Everything in a stackable laboratory incubator stands on this base, which rests on four levelling feet with M10 stems; two stacked cabinets of 150 kg with contents put 2 x 150 x 9.81 / 4 = 740 N on each. From the cabinet's middle (x) and front (y), the feet are at x ±365, y 20 and 615 mm, the side panels' screws at ±365, y 80 and 540, the deck's at ±334, y 80 and 520, the bulkhead's at ±300, y 572, a lock stay's at 0, y 24 and 114, and the kick panel's at ±367, 38 mm above the underside. The cabinet runs on mains, and an M4 stud at x 200, y 620 earths the base. Behind the kick panel a lock and switch fill x -32 to 51 from 35 mm up, cord and gas tube drop to the floor beyond x 346 between y 120 and 515, spills are wiped with ethanol, and 2,000 are made a year.

Each foot pushes up with 740 N, while the load comes down beside it, through the side panels and the deck, so the sheet bends between them. I choose 2 mm steel, which is eight times as stiff as 1 mm. It is laser cut and folded, with no tool to pay for at 2,000 a year.

The foot holes are 12.5 mm, to locate M10 weld nuts. Uncoated DC01 welds cleanly, and the powder coat that follows keeps spills off the steel. The earth stud is pressed into its 4 mm hole before the coat. Its thread and the seat of its tag are masked, and so are the weld nuts' threads, or paint could break the earth and jam the feet.

The front flange rises 48 mm, so that the kick panel's screws find metal 38 mm up. Over 105 mm it is cut down to 23 mm, which clears the lock and the switch. A 23 mm flange stiffens the rear edge.

The right edge is notched from x 346 over 395 mm, so cord and tube run straight down. Screws from below pass through 4.5 mm holes into the parts above; only the kick panel's bite here, in 3.3 mm holes.

The model, in CadQuery:

```python
"""Base. Heights (z) count from the floor under the feet; the underside lies at BASE_Z."""

import cadquery as cq

HALF = 385
DEPTH = 660
BASE_Z = 22
SHEET = 1
STRAP = 2
INSIDE = HALF - SHEET
BULKHEAD_Y, DECK_X = 560, 345
RECESS_Y = (120, 515)
FOOT_X, FOOT_Y = 365, (20, 615)
CLEAR = 4.5
PILOT = 3.3
STAY_Y = (8, 130)
PANEL_X = DECK_X + SHEET
SIDES = (-1, 1)


def paired(spots):
    return [(s * x, y) for s in SIDES for x, y in spots]


KICK_SCREWS = paired([(367, 60)])
STAY_SCREWS = [(0, y) for y in (STAY_Y[0] + 16, STAY_Y[1] - 16)]
SKIRT_SCREWS = paired([(FOOT_X, 80), (FOOT_X, 540)])
FRAME_SCREWS = paired([(DECK_X - 11, 80), (DECK_X - 11, 520), (300, BULKHEAD_Y + 12)])
FEET = paired([(FOOT_X, y) for y in FOOT_Y])
BASE_STUD = (200, 620)  # earth


def block(x0, x1, y0, y1, z0, z1):
    return cq.Workplane(origin=(x0, y0, z0)).box(x1 - x0, y1 - y0, z1 - z0, centered=False)


front, back = SHEET, DEPTH - 2
floor = cq.Workplane("XY", origin=(0, 0, BASE_Z + STRAP))

result = (
    cq.Workplane("YZ", origin=(0.5 - INSIDE, 0, 0))
    .polyline([
        (front, 70),
        (front, BASE_Z),
        (back, BASE_Z),
        (back, 45),
        (back - STRAP, 45),
        (back - STRAP, BASE_Z + STRAP),
        (front + STRAP, BASE_Z + STRAP),
        (front + STRAP, 70),
    ])
    .close()
    .extrude(2 * INSIDE - 1)
    # bends: inside, then outside
    .edges("|X").edges("<<Z[-2]").fillet(STRAP)
    .edges("|X").edges("<Z").fillet(2 * STRAP)
    .cut(block(PANEL_X, HALF, *RECESS_Y, 0, 30))
    .cut(block(-40, 65, 0, 5, 45, 80))
    .copyWorkplane(floor)
    .pushPoints(SKIRT_SCREWS + FRAME_SCREWS + STAY_SCREWS)
    .hole(CLEAR, 6)
    .copyWorkplane(floor)
    .pushPoints([BASE_STUD])
    .hole(4, 6)
    .copyWorkplane(cq.Workplane("XZ"))
    .pushPoints(KICK_SCREWS)
    .hole(PILOT, 6)
    .copyWorkplane(floor)
    .pushPoints(FEET)
    .hole(12.5, 6)
)
```
